The neutral of a 100 A plug runs from a busway bar to a cable lug without a switch. This piece joins the two.

At the busway end, two spring leaves, each 20 mm wide and 1.2 mm thick, grip the bar from both sides. They lie on opposite faces of your part, 3.2 mm apart, and each has two 3.1 mm holes at 10 mm pitch. Those holes are 14 mm below the seat on which your part rests.

At the other end, an M5 screw clamps an 18 mm wide lug on top of your part, onto a threaded insert with a 12 mm collar. The insert's axis is 32 mm from the leaves' middle plane, and its collar is the seat.

Current is 100 A continuous. Keep below 3.5 A/mm² everywhere. Dry, indoors, 1,500 a year.

The leaves hang down and the lug lies flat, so an L of flat copper joins them with one bend. I use 3.2 mm ETP copper, the thickness the leaves are spaced for, laser cut and silvered so that the joints stay low in resistance.

It is 20 mm wide like the leaves, giving 64 mm² and 1.6 A/mm². The holes are the tight places. Across the two 3.1 mm rivet holes 44 mm² remains, or 2.3 A/mm²; at the 5.5 mm screw hole it is 46 mm², or 2.2.

The upright leg reaches 20 mm below the seat, 6 mm past the rivets. The foot runs 8 mm beyond the screw's axis, so the 12 mm collar is fully covered. The inside bend radius equals the thickness, which soft copper takes without cracking.

CAD program (OpenSCAD, mm):

```openscad
// Neutral strap.

$fn = 96;

COPPER = 3.2;
M5_CLEAR = 5.5;
LEAF_HOLE = 3.1;
FINGER_W = 20;
NEUTRAL_FOOT = 32;
LEAF_DROP = 14;
LEAF_RIVETS = [-5, 5];

eps = 0.01;

foot = NEUTRAL_FOOT;

// Points of an arc about c, from angle a to angle b.
function arc(c, r, a, b, n = $fn / 4) =
    [for (i = [0 : n]) let (w = a + (b - a) * i / n) c + r * [cos(w), sin(w)]];

// The section of bent sheet: a leg down from the bend and a foot out from it,
// with inner bend radius r.
module bent(t, drop, reach, r) {
    c = [t / 2 + r, -r];
    polygon(concat(
        [[-t / 2, -drop]],
        arc(c, r + t, 180, 90),
        [[reach, t], [reach, 0]],
        arc(c, r, 90, 180),
        [[t / 2, -drop]]
    ));
}

difference() {
    rotate([90, 0, 90])
        linear_extrude(FINGER_W, center = true)
            bent(COPPER, LEAF_DROP + 6, foot + 8, r = COPPER);

    // Rivet holes in the leg, for the spring leaves
    for (x = LEAF_RIVETS)
        translate([x, 0, -LEAF_DROP])
            rotate([90, 0, 0])
                cylinder(d = LEAF_HOLE, h = COPPER + 2 * eps, center = true);

    // M5 hole in the foot
    translate([0, foot, -eps])
        cylinder(d = M5_CLEAR, h = COPPER + 2 * eps);
}
```
